- Carries one side of a tilting beam in a fork, in double shear: up to 7.9 kN at rest, when the lock alone holds the panel, and 4.8 kN as it turns, a quarter turn at a time, about 100 panels a shift in wood dust.
- Datum: the fork's outer face on the pin's axis, z outward.
- Fork legs at z = 0 to -12 and -39 to -51, with 20 mm holes. After welding, the holes are in line within 0.2 mm.
- The beam's bronze bushes have 20 mm bores and leave a 2 mm gap between them at z = -25.5. They need grease there.
- A keeper plate, 6 mm thick, lies on the outer face with its straight edge 6.3 mm from the axis. It must stop the pin from turning and from sliding out.
- Grease comes from a bought M6 nipple, reached from outside.
- It must come out for service without force. 120 are needed each year.

The holes may be 0.2 mm out of line, so a close-fitting pin would jam. I turn it to 19.7 mm from C45.

Taken as a beam on the legs' middles, 39 mm apart, it sees 7.9 kN x 39 / 4 = 77 N m. At the grease hole, its weakest section, that is about 126 N/mm², which plain C45 carries without hardening.

The pin is 64 mm long. It stands 2 mm out of the inner leg and 11 mm out of the outer one, and both ends have 1 mm chamfers for easy entry.

A flat-bottomed slot across the outer end, 6.6 mm wide and 6 mm from the axis, takes the keeper with 0.3 mm of play all round. That one slot stops both turning and sliding, so the pin needs no head.

A 5 mm hole runs in from the outer end. It is also the core of the M6 nipple thread. A 3 mm cross hole lets the grease out between the two bushes.

The part in CadQuery (millimetres):

```python
"""Pivot pin. z = 0 is the face that the keeper lies on."""

import cadquery as cq

THIN = 6
PLATE = 12
THICK = 15
M6 = (6, 1)
PIN_D = 20
JOURNAL = PIN_D - 0.3  # pivot pins and trunnions: the jig holds welded holes in line to 0.2
PIVOT_FLANGE_T = 3
FORK_PLAY = 3
LUG_GAP = PIVOT_FLANGE_T + FORK_PLAY
FORK_GAP = THICK + 2 * LUG_GAP
FORK_OUT = FORK_GAP / 2 + PLATE
PIVOT_PIN_L = 2 * FORK_OUT + 13
KEEPER_BITE = 4
KEEPER_PLAY = 0.3
GREASE_D, GREASE_CROSS, NIPPLE_TAP = 5, 3, 8

top = PIVOT_PIN_L - 2 * FORK_OUT - 2
keeper_slot = (
    cq.Workplane("XY")
    .box(PIN_D, PIN_D, THIN + 2 * KEEPER_PLAY, centered=(False, True, False))
    .translate((PIN_D / 2 - KEEPER_BITE, 0, -KEEPER_PLAY))
)
grease_cross = (
    cq.Workplane("YZ")
    .center(0, -FORK_OUT)
    .circle(GREASE_CROSS / 2)
    .extrude(PIN_D)
)
pin = (
    cq.Workplane("XY", origin=(0, 0, top))
    .circle(JOURNAL / 2)
    .extrude(-PIVOT_PIN_L)
    .faces("|Z")
    .edges()
    .chamfer(1)
    .cut(keeper_slot)
    .faces(">Z")
    .workplane(origin=(0, 0, top))
    .hole(GREASE_D, top + FORK_OUT + 4)
    .faces(">Z")
    .workplane(origin=(0, 0, top))
    .hole(M6[0], NIPPLE_TAP)
    .cut(grease_cross)
)

result = pin
```
